Two upright plates, 63.5 mm apart, hold the wheel axles of a powered welding roller stand, and this one stands on the gear unit's side; 1,000 are made a year. With y from the middle and z from the base's top, 25 mm axles sit at (±130, 237.6) or (±177, 167.0) and push outward with up to 3.6 kN each, the base has 16.2 × 6.55 mm slots at y = ±92 and ±185, and a sheet guard is held by M4 screws at (±96, 203.1). A 30 mm drive shaft crosses at (0, 100.1) and must lift by 42 mm to come out, 350 mm work hangs down to z = 234 at the middle, and near the plate's end at y = 210 the motor comes within 31.2 mm of the face that looks toward the wheels.

One plate must hold the axles in either pair of places and still let the shaft and the work through. I laser-cut it from 6.35 mm S235, 420 mm long and 265 mm high.

Both ends are bent away from the wheels and stiffen the plate sideways. Welded ribs would do this too, but with more seams and distortion. The flanges reach 30 mm and leave 1.2 mm to the motor.

A saddle 39 mm deep brings the top edge down to 226 mm, 8 mm below 350 mm work. The arch below is 140 mm wide and 166 mm high. The lifted shaft reaches 157 mm, so it comes out freely.

That leaves a bridge 60 mm high. If it alone held the axles' 3.6 kN, 42 mm above its middle, it would see 3,600 / 381 + 3,600 × 42 / 3,810 = 49 MPa.

Four tenons, 6 mm deep, place the plate for welding. The axle holes are reamed through both plates after bending, so that they line up. Two M4 threads take the guard.

CAD program (build123d, mm):

```python
"""Guard upright."""

from math import pi, sqrt
from build123d import *

BASE_T = 7.94
UPRIGHT_T = 6.35
SHEET_T = 1.21
SHEET_R = 1.2  # inside bend radius
DECK = 2 * BASE_T  # top of the base
UPRIGHT_L = 420
UPRIGHT_H = 265
UPRIGHT_R = 7.6  # inside bend radius
UPRIGHT_K = 0.43  # the bend's neutral layer
FLANGE_W = 30
FLANGE_H = 234
CREST_L = 350  # over the two flat crests
SADDLE_L = 240
SADDLE_DEPTH = 39
SADDLE_R = SADDLE_L**2 / (8 * SADDLE_DEPTH) + SADDLE_DEPTH / 2
ARCH_W = 140
ARCH_H = 166
TACK_Y = (92, 185)  # between the uprights
TACKS = [s * y for s in (-1, 1) for y in TACK_Y]
TENON_L = 16  # under each tack, in a slot of the base
TENON_H = 6
WHEEL_D = 250
AXLE_D = 25
DRIVE_Z = 116
FRICTION_D = 130
TYRE_SQUEEZE = 0.8  # 0.65 to 0.85 as set: 1.1 to 2 kN at each tyre of 90 Shore A
INNER_Y = 130
OUTER_Y = 177
AXLE_ARC = (WHEEL_D + FRICTION_D) / 2 - TYRE_SQUEEZE
INNER_Z = DRIVE_Z + sqrt(AXLE_ARC**2 - INNER_Y**2)
OUTER_Z = DRIVE_Z + sqrt(AXLE_ARC**2 - OUTER_Y**2)
AXLE_HOLES = [(s * y, z - DECK) for s in (-1, 1) for y, z in ((INNER_Y, INNER_Z), (OUTER_Y, OUTER_Z))]
GUARD_TOP = 212
GUARD_LIP = 14
GUARD_M = 4
GUARD_SCREW_Y = (-96, 96)
GUARD_SCREW_Z = GUARD_TOP + GUARD_LIP / 2
CUT = Mode.SUBTRACT
FROM_Y = Rot(90, 0, 0)


def at_x(x):
    """Drawn in y and z, extruded toward +x."""
    return Plane.YZ.offset(x)


def at_z(z):
    """Drawn in x and y, extruded toward +z."""
    return Plane.XY.offset(z)


def circles(plane, d, *centres):
    with BuildSketch(plane) as sketch:
        with Locations(*(centres or [(0, 0)])):
            Circle(d / 2)
    return sketch.sketch


def oblong(plane, u0, u1, v0, v1, r=0):
    with BuildSketch(plane) as sketch:
        with Locations(((u0 + u1) / 2, (v0 + v1) / 2)):
            Rectangle(abs(u1 - u0), abs(v1 - v0))
        if r:
            fillet(sketch.vertices(), r)
    return sketch.sketch


def outline(plane, *corners):
    """A polygon; a third number rounds that corner."""
    with BuildSketch(plane) as sketch:
        Polygon(*[c[:2] for c in corners], align=None)
        for c in corners:
            if len(c) > 2:
                fillet(sketch.vertices().sort_by_distance((c[0], c[1], 0))[0], c[2])
    return sketch.sketch


def lug(plane, d, start, end):
    """A bar with round ends between two centres."""
    with BuildSketch(plane) as sketch:
        SlotCenterPoint(((start[0] + end[0]) / 2, (start[1] + end[1]) / 2), end, d)
    return sketch.sketch


def folded(plane, *line, t=SHEET_T, r=SHEET_R):
    """The section of a sheet with square bends; the metal lies left of the line."""
    points = [Vector(*p) for p in line]
    ways = [(b - a).normalized() for a, b in zip(points, points[1:])]
    lefts = [Vector(-w.Y, w.X) * t for w in ways]
    near, far = [line[0]], [tuple(points[0] + lefts[0])[:2]]
    for k, p in enumerate(points[1:-1]):
        turns_left = ways[k].cross(ways[k + 1]).Z > 0
        q = p + lefts[k] + lefts[k + 1]
        near.append((p.X, p.Y, r + t if turns_left else r))
        far.append((q.X, q.Y, r if turns_left else r + t))
    return outline(plane, *near, line[-1], tuple(points[-1] + lefts[-1])[:2], *far[::-1])


def make_upright():
    """The face toward the wheels lies on x = 0, and both ends are bent toward +x."""
    end, bend = UPRIGHT_L / 2, UPRIGHT_R + UPRIGHT_T
    flat_end, above = end - bend, UPRIGHT_H + 10
    round_bend = pi / 2 * (UPRIGHT_R + UPRIGHT_K * UPRIGHT_T)
    drop = (UPRIGHT_H - FLANGE_H) * round_bend / (flat_end - CREST_L / 2 + round_bend)  # the shoulder's slope runs on round the bend
    with BuildPart() as upright:
        extrude(folded(at_z(0), (FLANGE_W, end), (0, end), (0, 0), t=UPRIGHT_T, r=UPRIGHT_R), UPRIGHT_H)
        extrude(outline(at_x(0), (CREST_L / 2, UPRIGHT_H), (flat_end, FLANGE_H + drop), (flat_end, UPRIGHT_H)), UPRIGHT_T, mode=CUT)
        fan = {a: Plane(Pos(bend, flat_end) * Rot(0, 0, 180 - a) * FROM_Y) for a in range(0, 91, 15)}
        loft([oblong(plane, UPRIGHT_R / 2, bend + 3, FLANGE_H + drop * (1 - a / 90), above) for a, plane in fan.items()], mode=CUT)
        extrude(oblong(at_x(bend), flat_end, end, FLANGE_H, above), FLANGE_W, mode=CUT)
        mirror(about=Plane.XZ)
        extrude(circles(at_x(0), 2 * SADDLE_R, (0, UPRIGHT_H - SADDLE_DEPTH + SADDLE_R)), UPRIGHT_T, mode=CUT)
        extrude(lug(at_x(0), ARCH_W, (0, -1), (0, ARCH_H - ARCH_W / 2)), UPRIGHT_T, mode=CUT)
        extrude(circles(at_x(0), AXLE_D, *AXLE_HOLES), UPRIGHT_T, mode=CUT)
        for y in TACKS:
            extrude(oblong(at_x(0), y - TENON_L / 2, y + TENON_L / 2, -TENON_H, 0), UPRIGHT_T)
    return upright.part


with BuildPart() as upright:
    add(make_upright())
    extrude(circles(at_x(0), GUARD_M, *[(y, GUARD_SCREW_Z - DECK) for y in GUARD_SCREW_Y]), UPRIGHT_T, mode=CUT)

result = upright.part
```
